Please design the outer shell of an exhaust silencer for an air-operated pump, 5,000 a year. It holds a porous plastic sleeve in place, shields it from knocks and lets the air out all round. Customers take it off to change the sleeve.

Distances run outward from the face of the pump's exhaust boss, along an axis that points 45° downward. The shell fits a plastic base with a 43 × 1.5 male thread from 0 to 8 mm, whose flat rim lies at 8 mm. The sleeve is 36 mm outside, 28 inside, and runs from 3 to 55 mm. The base centres its near end; the shell must hold it endwise. Within the 260 mm allowed for the pump's width there is clear room 60 mm across and 80 long.

Up to 1,600 L/min of free air passes, cold, wet and slightly oily. A clogged sleeve can put 7 bar on the shell's closed end, over the 28 mm bore: 430 N.

Air has to leave freely all round a sleeve that the shell also holds endwise. The shell is therefore a slotted cup, injection moulded in glass-filled polypropylene, which stands water and oil and takes the thread in the mould.

Sixteen slots run from 11 mm to the closed end. They average 3.1 mm wide at the inner wall, so 16 × 44 × 3.1 gives about 2,200 mm², and 1,600 L/min leaves at only 12 m/s. A gap of 1.2 to 2.4 mm round the sleeve lets air reach the slots from behind the bars between them.

The slots run out through the end and widen toward it, so the mould opens along the axis without side slides. The outside tapers from 47 to 45 mm for the same reason.

A step at 8 mm stops on the base's rim just as the end wall, at 55 mm, meets the sleeve. That wall is 3 mm thick. Taken as a simply supported disc with 7 bar all over, it sees 1.25 × 0.7 × 19² / 3² = 35 MPa, against roughly 70 for the material.

Polypropylene turns brittle near freezing, so a hard knock on an iced shell may crack it.

The model, in CadQuery:

```python
"""Muffler body."""

import cadquery as cq

MUFFLER_R = 23
MUFFLER_L = 58
FLUTES = 16
FLUTE_Z = 11
MUFFLER_WALL = 3
MUFFLER_JOINT = (43, 1.5)
JOINT_L = 8


def turned(*corners):
    """A round body about the z axis, from corners (radius, z)."""
    return cq.Workplane("XZ").polyline(corners).close().revolve(360, (0, 0, 0), (0, 1, 0))


def muffler_flutes():
    """Grooves deeper than the wall, so that they open as slots."""
    root, out = MUFFLER_R - MUFFLER_WALL, MUFFLER_R + 1

    def across(r, w):
        return [(r, 0.2 * (out - r) - w), (out, -w), (out, w), (r, w - 0.2 * (out - r))]

    flute = (
        cq.Workplane("XY")
        .workplane(offset=FLUTE_Z)
        .polyline(across(root - 0.4, 2))
        .close()
        .workplane(offset=MUFFLER_L + 1 - FLUTE_Z)
        .polyline(across(root - 1.8, 2.9))
        .close()
        .loft(ruled=True, combine=False)
    )
    return (
        cq.Workplane("XY")
        .polarArray(0, 0, 360, FLUTES)
        .eachpoint(lambda loc: flute.val().moved(loc))
    )


def muffler_room():
    r = MUFFLER_R - MUFFLER_WALL
    return turned(
        (0, 0),
        (MUFFLER_JOINT[0] / 2, 0),
        (MUFFLER_JOINT[0] / 2, JOINT_L),
        (r + 0.5, JOINT_L),
        (r + 0.4, FLUTE_Z),
        (r - 0.8, MUFFLER_L - MUFFLER_WALL),
        (0, MUFFLER_L - MUFFLER_WALL),
    )


result = (
    turned((0, 0), (MUFFLER_R + 0.5, 0), (MUFFLER_R - 0.5, MUFFLER_L), (0, MUFFLER_L))
    .faces(">Z")
    .edges()
    .fillet(1)
    .cut(muffler_room())
    .cut(muffler_flutes())
)
```
